Two shafts in line, a power turbine's and a gearbox pinion's, each have a 35 × 72 × 17 mm ball bearing flush with the end of its housing. One plate design must hold the outer ring at both places. Radii are from the shaft, with the top as datum.

- Thrust toward the plate: at most 0.1 × π × 135² = 5.7 kN, from about 1 bar across the turbine.
- Each housing has four M5 threads at 41.5 mm radius, at 45°, 135°, 225° and 315°.
- At the top, also at 41.5 mm, a 6 mm oil tube enters the housing. Its O-ring lies in a 7.6 mm recess that the plate must cover.
- At the bottom of one housing a 10 mm oil drain, centred at 47 mm radius, must stay open.
- A part 59 mm across turns inside the plate.
- Fitted to its housing, the plate must pass a 94 mm bore.
- Make 48 a year.

All features lie in one plane, so I laser-cut the plate from 304 stainless and drill its holes.

The 62 mm bore covers 5 mm of the bearing's outer ring and clears the turning part by 1.5 mm. The outside is 93.6 mm, which passes the 94 mm bore if the plate is centred to 0.2 mm. M5 screws in 5.5 mm holes let it shift 0.25 mm, so they must be tightened with a 6 mm pin through the plate's oil hole into the housing, and with the plate's edge nowhere proud of the housing.

Thickness follows from the thrust. Each span between two screws carries 1,425 N and bends most at the screw holes, where 10.3 mm of width is left: 1,425 × 58.7 / 12 / 43 = 162 MPa at 5 mm thick. At 4 mm it would be about 250 MPa, above the yield of 304.

The oil tube passes a 6.3 mm hole. The metal round it covers the recess by 0.65 mm and so holds the O-ring in.

A notch of 16 mm diameter at the foot leaves 3 mm round the drain. Only one housing needs it, but it does no harm in the other, and a single plate then serves both.

CAD program (CadQuery, mm):

```python
"""Bearing retainer. The notch at its foot leaves the housing's oil drain open."""

import cadquery as cq

CLEAR = {4: 4.5, 5: 5.5, 6: 6.6, 8: 9, 10: 11, 12: 13.5}
CARTRIDGE_R = 47
CARTRIDGE_BORE = 62
RETAINER = 5
RETAINER_BOLTS = (41.5, 4, 45)
GALLERY_R = 41.5
TRANSFER_D = 6
COVER_DRAIN = (-47, 10)

r, number, first = RETAINER_BOLTS

retainer = (
    cq.Workplane("YZ")
    .circle(CARTRIDGE_R - 0.2)
    .circle(CARTRIDGE_BORE / 2)
    .extrude(RETAINER)
    .faces(">X")
    .workplane(origin=(0, 0, 0))
    .pushPoints([(0, COVER_DRAIN[0])])
    .hole(COVER_DRAIN[1] + 6)
    .faces(">X")
    .workplane(origin=(0, 0, 0))
    .polarArray(r, first, 360, number)
    .hole(CLEAR[5])
    .faces(">X")
    .workplane(origin=(0, 0, 0))
    .pushPoints([(0, GALLERY_R)])
    .hole(TRANSFER_D + 0.3)
)

result = retainer
```
